A camera head turns on top of a rover. This plate stands between the head's bearing, above, and the servo that turns it, below. Datum: the pan axis, z 0 at the underside, x forward.

- Four M3 posts carry it at x ±17, y ±25.
- The servo hangs against the underside. Its 19.2 mm horn comes up through the plate on the axis. A hump 15 x 14 and 1.2 high lies at x -26 to -11. M2 threads are at x -8.3 and -29, y ±10.25.
- A thrust bearing, 42 outside and 26 inside, lies loose on top and has to be centred.
- Loads: 50 N down, 21 mm from the axis; 2.9 N m when the servo stalls.
- Dry, dusty at worst. 2,000 a year.

With the head looking ahead, the hand's load puts 50 × 38 ÷ 34 = 56 N on the front posts. If the 10.9 mm strip ahead of the horn's hole carried that alone across 50 mm, it would see 0.7 N m, or 96 MPa in 2 mm sheet. 5052-H32 takes that, so the plate stays flat: laser cut, with no bends.

The bearing needs a clean seat. Two of the servo's screws fall 13 mm from the axis, under its ring, so those two are countersunk. The other two lie outside and keep ordinary heads.

A turned recess would centre the bearing but thin the plate under its load. Four M3 screws on a 29.8 x 37.8 mm pattern do it instead: their 5.5 mm heads stand 0.3 mm off its rim.

The servo's hump sits in a window 14.4 mm wide, which locates the servo and helps its screws at a stall. The tapped and countersunk holes are drilled in a jig.

CAD program (build123d, mm):

```python
"""Pan plate."""

from build123d import *

PLATE = 2
CLEAR = {2: 2.4, 2.5: 2.9, 3: 3.4, 4: 4.5}
PAN_POSTS = (34, 50)
CENTRING = (29.8, 37.8)
PAN_PLATE = [(21, 29), (-21, 29), (-35, 15), (-42.2, 15)]
HORN_D = 19.2
SERVO_SCREW_Y = 10.25
SERVO_SCREWS_OUT = (8.3, 29)
SINK_D = 4.5
ON_BASE = (Align.CENTER, Align.CENTER, Align.MIN)
SIDES = (-1, 1)


def corners(size, centre=(0, 0)):
    return [(centre[0] + i * size[0] / 2, centre[1] + j * size[1] / 2) for i in SIDES for j in SIDES]


def both_edges(half):
    """A closed outline from its half on the +y side of the sketch."""
    return [*half, *((x, -y) for x, y in reversed(half) if y)]


def bore(places, d, z0, z1):
    """Feature: holes along z."""
    with Locations(*((x, y, z0) for x, y in places)):
        Cylinder(d / 2, z1 - z0, align=ON_BASE, mode=Mode.SUBTRACT)


PAN_SUNK, PAN_RAISED = ([(-x, k * SERVO_SCREW_Y) for k in SIDES] for x in SERVO_SCREWS_OUT)

with BuildPart() as plate:
    with BuildSketch() as outline:
        Polygon(*both_edges(PAN_PLATE), align=None)
        fillet(outline.vertices(), 3)
        Circle(HORN_D / 2 + 0.5, mode=Mode.SUBTRACT)
        with Locations((-15, 0)):  # locates the servo's motor hump
            RectangleRounded(22.6, 14.4, 1, mode=Mode.SUBTRACT)
    extrude(amount=PLATE)
    bore(corners(PAN_POSTS), CLEAR[3], 0, PLATE)
    bore(corners(CENTRING), 3, 0, PLATE)
    bore(PAN_RAISED, CLEAR[2], 0, PLATE)
    with Locations(*((x, y, PLATE) for x, y in PAN_SUNK)):
        CounterSinkHole(CLEAR[2] / 2, SINK_D / 2, PLATE, 90)

result = plate.part
```
